The gantry and the torch carriage of a cutting table hang on grooved rollers that run on 8 mm rods. This spacer holds each weight-carrying roller at the right distance from its aluminium plate.

The rod's centre line is 25 mm from the plate's face. The roller is 6 x 24 x 11 mm, with its groove in the middle of its width. Its inner ring is 12 mm across, and the outer ring and seal turn close around that. An M6 screw passes through roller and spacer into a thread in the plate.

The guide bar's edge lies 13.5 mm from the roller's axis, starting 16 mm from the plate.

One end of the gantry, with the carriage close to it, weighs 170 N. Count on one roller taking all of it. There is metal dust about, in an unheated workshop. 3,000 a year.

The groove has to run 25 mm from the plate and sits 5.5 mm inside the roller, so the spacer is 19.5 mm long. It is turned from free-cutting steel, faced to length and zinc plated.

At the plate it is 14 mm across. The roller's load acts 25 mm out and tries to tip the foot: 170 × 25 = 4,250 N mm. On a ring of 14 x 6.1 mm the joint stays closed as long as the screw pulls with more than 4,250 / 2.08 = 2.0 kN, which an M6 screw gives easily. The body also clears the guide bar's edge by 6.5 mm.

Over the last 2 mm it tapers to 10 mm. It then presses only on the 12 mm inner ring, and the turning outer ring and its seal stay free.

The bore is 6.1 mm. Round the M6 screw that leaves 0.1 mm of play, so the spacer stays centred.

The model, in FreeCAD:

```python
"""Roller spacer."""

import FreeCAD as App
import Part
from FreeCAD import Vector

BAR_W = 40
ROD_Y = -11
ROLLER_W = 11
PLATE_GAP = 16
ROLLER_SPACER_L = BAR_W / 2 + PLATE_GAP + ROD_Y - ROLLER_W / 2
AXLE_HOLE = 6.1
SPACER_NOSE = 2

body = Part.makeCylinder(7, ROLLER_SPACER_L - SPACER_NOSE)
nose = Part.makeCone(7, 5, SPACER_NOSE, Vector(0, 0, ROLLER_SPACER_L - SPACER_NOSE))
hole = Part.makeCylinder(AXLE_HOLE / 2, ROLLER_SPACER_L + 2, Vector(0, 0, -1))
spacer = body.fuse(nose).cut(hole).removeSplitter()

result = spacer
Part.show(result)
```
